- Leads falling pills from a dose wheel's outlet into a cup.
- Datum: the cup's centre at table height; x across, y rearward, z up.
- Pills leave an opening 17 mm wide, y -4 to 23, at z 107 to 111, and may bounce sideways.
- Cup: mouth 50 mm inside, rim at z 62.
- A lamp board at z 83.3 to 84.9 has a round hole of radius 24.3; a lens at z 74.5 to 76 has one of radius 20.5. Two 2.9 mm screws at x ±36 go down through both.
- An infrared curtain from that board must see pills through the wall.
- Above: a drum of radius 82.6, its axis through y -52.7, z 201, falling 10° to the rear. Ahead of it the frame's floor hangs lower, and a gate bearing at x -13.5 reaches down beside the outlet. The open gate's flap hangs into the funnel: its tip lies at x -6 to -8, y -11 to 19, and reaches down to z 84.
- Food contact; 20,000 a year.

Pills must slide and infrared must pass, so this is a clear, food-grade copolyester moulding with 1.7 mm walls.

The outlet lies behind the cup's centre, so the funnel is lopsided: its front wall is nearly upright, and the rear one leans in. No wall is flatter than 60°, so even light pills don't rest on it. It ends in a nearly round mouth, 32 mm across, which leaves 9 mm all round inside the cup's 50 mm. That mouth is at z 71, 9 mm over the rim, so the cup can still be lifted out.

The outside passes through the holes of board and lens. Two ears, 2 mm thick, lie on the board and share its screws. Pads fill the space over the ears, where the flaring wall would otherwise overhang and need a slide.

The top edge follows the drum with a gap of less than 1 mm, so few pills can find a way past there. It is cut lower under the frame's floor and the gate bearing.

The cut for the floor ends 0.8 mm under it, which leaves a slot of 1.8 mm in front. Ended 3.8 mm under the floor, it would leave a slot of 4 mm, where a bouncing pill can get lost.

Over the front end of each side wall, the cut still leaves a hole of about 9 x 10 mm. The funnel can't close it, because the frame is lowered in a little behind its place and then moves forward. The frame's designer is therefore asked for a rib outside each side wall, 1.5 mm thick and 0.8 mm clear of it, from the drum down to the floor's lower edge and 12 mm rearward from the floor. The funnel's front corners are round, so beside a straight rib a hole of 5 mm would stay at each. Over its first 5.5 mm from the floor, the rib must therefore widen inward to x ±17.7, above the wall's cut edge, and be cored from the front. That leaves about 3 mm. The funnel's cut is long enough to let these ribs in. Until the frame has them, a bouncing pill can get lost through either hole.

The model, in CadQuery:

```python
"""Outlet funnel. The origin is at table height, 52 mm ahead of the cup's centre."""

import math
import cadquery as cq

TILT, FACE_Z = 10, 205  # the head leans back
DROP = 4  # the wheel's axis lies below the face's
SIN, COS = math.sin(math.radians(TILT)), math.cos(math.radians(TILT))
HEAD = cq.Plane((0, 0, FACE_Z), (-1, 0, 0), (0, COS, -SIN)).location
AXLE = HEAD * cq.Location((0, -DROP, 0))
DRAFT = 0.6
SLOPE = math.tan(math.radians(DRAFT))
BIG_CLEAR = 3.2
BACK = 109
CUP_Y = 52
RING_Z = 83.3
RING_SCREWS = [(-36, CUP_Y), (36, CUP_Y)]
FUNNEL_ROWS = [(71, 16, 36, 68, 15.5), (85, 19, 35.2, 74, 17), (97, 19.3, 34.8, 77.6, 10), (116, 19.6, 34.4, 79.6, 7)]  # z, half width, front, rear, corner
FUNNEL_WALL, FUNNEL_EAR = 1.7, 2
BOARD_T = 1.6
FLOOR_LOW = -89.3
DRUM_OUT = 82.6
POCKET_FRONT = 63.9
WEB_BACK = 58
GATE_PIVOT = cq.Vector(13.5, -81.8)


def wall(x, z, tip):
    """A drafted prism on a rectangle, which is its size at the tip."""
    width, height = x[1] - x[0], z[1] - z[0]
    grow = 2 * tip * SLOPE
    return (
        cq.Workplane("XZ", origin=((x[0] + x[1]) / 2, 0, (z[0] + z[1]) / 2))
        .rect(width + grow, height + grow)
        .workplane(offset=tip)
        .rect(width, height)
        .loft(ruled=True)
    )


def funnel_cone(grow):
    sections = [
        cq.Sketch()
        .rect(2 * (half + grow), rear - front + 2 * grow)
        .vertices()
        .fillet(corner + grow)
        .moved(cq.Location((0, (front + rear) / 2, z)))
        for z, half, front, rear, corner in FUNNEL_ROWS
    ]
    return cq.Workplane("XY").placeSketch(*sections).loft(ruled=True)


def funnel_rim():
    """What the drum, the frame's floor and the gate's bearing take from the funnel's top."""
    rim = (
        cq.Workplane("XY")
        .circle(DRUM_OUT + 0.3)
        .extrude(BACK)
        .union(wall((-40, 40), (0, WEB_BACK), 0.8 - FLOOR_LOW))  # 0.8 under the floor, and long enough to let the frame's ribs in
        .union(wall((GATE_PIVOT.x - 3.5, GATE_PIVOT.x + 3.5), (POCKET_FRONT + 20, BACK), 3.5 - GATE_PIVOT.y))
    )
    return cq.Workplane(obj=rim.val().moved(AXLE))


def ear_pads(reach):
    """What stands over the funnel's ears, so that its flaring wall doesn't hang over them."""
    low = RING_Z + BOARD_T
    return (
        cq.Workplane("XY", origin=(0, CUP_Y, low))
        .rect(2 * (reach + 0.35), 2 * 4)
        .workplane(offset=FUNNEL_ROWS[-1][0] - low)
        .rect(2 * reach, 2 * 4.35)
        .loft(ruled=True)
    )


seat = RING_Z + BOARD_T
ears = (
    cq.Workplane("XY", origin=(0, 0, seat))
    .moveTo(0, CUP_Y)
    .slot2D(RING_SCREWS[1][0] - RING_SCREWS[0][0] + 7.8, 7.8)
    .pushPoints(RING_SCREWS)
    .circle(BIG_CLEAR / 2)
    .extrude(FUNNEL_EAR)
)
funnel = (
    funnel_cone(FUNNEL_WALL)
    .union(ears)
    .union(ear_pads(21.6))
    .cut(funnel_cone(0))
    .cut(funnel_rim())
)

result = funnel
```
